This plate joins a small gripper to a robot arm; 200 are needed a year. On one side it meets the rear face of a NEMA 17 stepper, 42.3 mm square, with four M3 screw holes on a 31 mm square, each counterbored 6.2 mm wide and 2 mm deep. The screws thread into the motor's front cap and also hold the motor's two caps together, so the motor must stay firmly clamped for good. On the other side comes the arm's bracket or adapter: four M4 screws on a 25 mm circle, in line with the motor's sides, a 16 mm centring boss under 3 mm high, and a 4 mm dowel on the same circle at 45°. Nothing may stand out of that face. Gripper and part together put about 0.9 N m on the joint, and the motor may reach 55 °C.

The difficulty is that one set of screws holds both the motor and this plate, and plastic creeps. I therefore split the four screws. On one diagonal, 6 mm holes take aluminium sleeves that reach into the motor's counterbores. They locate the plate and carry the clamping force through metal. Their pockets are 0.6 mm deeper than the sleeve ends, so those washers never touch the plate. The other diagonal has plain 3.4 mm holes, and its washers clamp 6 mm of plate.

The plate is 10 mm thick, which holds 8.1 mm M4 inserts and sinks the screw heads below the arm's face. The 0.9 N m is only about 36 N across the 25 mm circle, which is light for such inserts.

It is printed in PETG, which bears 55 °C, and solid, because it is clamped. The motor side lies on the bed, so every pocket has a flat floor. The sleeve and dowel holes are sized afterwards. So is the 16 mm recess, once the inserts are in: it is drawn without play for the boss, and only 1.7 mm of plastic parts it from their holes.

The part in build123d (millimetres):

```python
"""Rear plate."""

from build123d import *

MOTOR_SIDE = 42.3
MOTOR_SQUARE = 31  # NEMA 17: four M3 holes
CAP_SUNK = 2
M3_CLEAR = 3.4
EDGE_BREAK = 0.3
REAR_T = 10
REAR_CORNER = 3.2
SLEEVE_D, SLEEVE_L = 6, 8  # they stand in the rear cap's counterbores, locate the plate and keep the motor clamped through metal
TIE_ROOM_D = 9.3
SLEEVE_PROUD = 0.6  # of each sleeve over its pocket's floor, so that its washer never bears on the plate
SLEEVE_Z = REAR_T + CAP_SUNK - SLEEVE_L
MOUNT_PCD, MOUNT_PILOT_D, MOUNT_PILOT_L = 25, 16, 3  # pattern of ISO 9409-1-25-4-M4, tapped: the arm's bracket or adapter is bolted to it
MOUNT_PIN_D, MOUNT_PIN_ANGLE = 4, 45  # for that pattern's dowel, which sets the jaws' direction
INSERT_HOLE = 5.6
BOTTOM = (Align.CENTER, Align.CENTER, Align.MIN)
MOTOR_HOLES = [(x * MOTOR_SQUARE / 2, y * MOTOR_SQUARE / 2) for x in (-1, 1) for y in (-1, 1)]
SLEEVE_HOLES, CLAMP_HOLES = MOTOR_HOLES[::3], MOTOR_HOLES[1:3]  # the two diagonals


def motor_outline(corner):
    with BuildSketch() as outline:
        Rectangle(MOTOR_SIDE, MOTOR_SIDE)
        chamfer(outline.vertices(), corner)
    return outline.sketch


def lead_in(d):
    """The chamfer at the mouth of a hole that runs up from z = 0."""
    with BuildPart(mode=Mode.PRIVATE) as mouth:
        Cone(d / 2 + EDGE_BREAK, d / 2, EDGE_BREAK, align=BOTTOM)
    return mouth.part


with BuildPart() as plate:
    extrude(motor_outline(REAR_CORNER), amount=REAR_T)
    # The two tie screws that clamp the plate, with pockets for their washers and heads
    with Locations(*CLAMP_HOLES):
        Cylinder(M3_CLEAR / 2, REAR_T, align=BOTTOM, mode=Mode.SUBTRACT)
        Cylinder(TIE_ROOM_D / 2, SLEEVE_Z, align=BOTTOM, mode=Mode.SUBTRACT)
    # Sleeves of the other two, in deeper pockets
    with Locations(*SLEEVE_HOLES):
        Cylinder(SLEEVE_D / 2, REAR_T, align=BOTTOM, mode=Mode.SUBTRACT)
        Cylinder(TIE_ROOM_D / 2, SLEEVE_Z + SLEEVE_PROUD, align=BOTTOM, mode=Mode.SUBTRACT)
    with Locations(*[(x, y, SLEEVE_Z + SLEEVE_PROUD) for x, y in SLEEVE_HOLES]):
        add(lead_in(SLEEVE_D), mode=Mode.SUBTRACT)
    # Mounting face: centring recess, inserts and dowel
    Cylinder(MOUNT_PILOT_D / 2, MOUNT_PILOT_L, align=BOTTOM, mode=Mode.SUBTRACT)
    add(lead_in(MOUNT_PILOT_D), mode=Mode.SUBTRACT)
    with PolarLocations(MOUNT_PCD / 2, 4):
        Cylinder(INSERT_HOLE / 2, REAR_T, align=BOTTOM, mode=Mode.SUBTRACT)
        add(lead_in(INSERT_HOLE), mode=Mode.SUBTRACT)
    with PolarLocations(MOUNT_PCD / 2, 1, MOUNT_PIN_ANGLE):
        Cylinder(MOUNT_PIN_D / 2, REAR_T, align=BOTTOM, mode=Mode.SUBTRACT)
        add(lead_in(MOUNT_PIN_D), mode=Mode.SUBTRACT)

result = plate.part
```
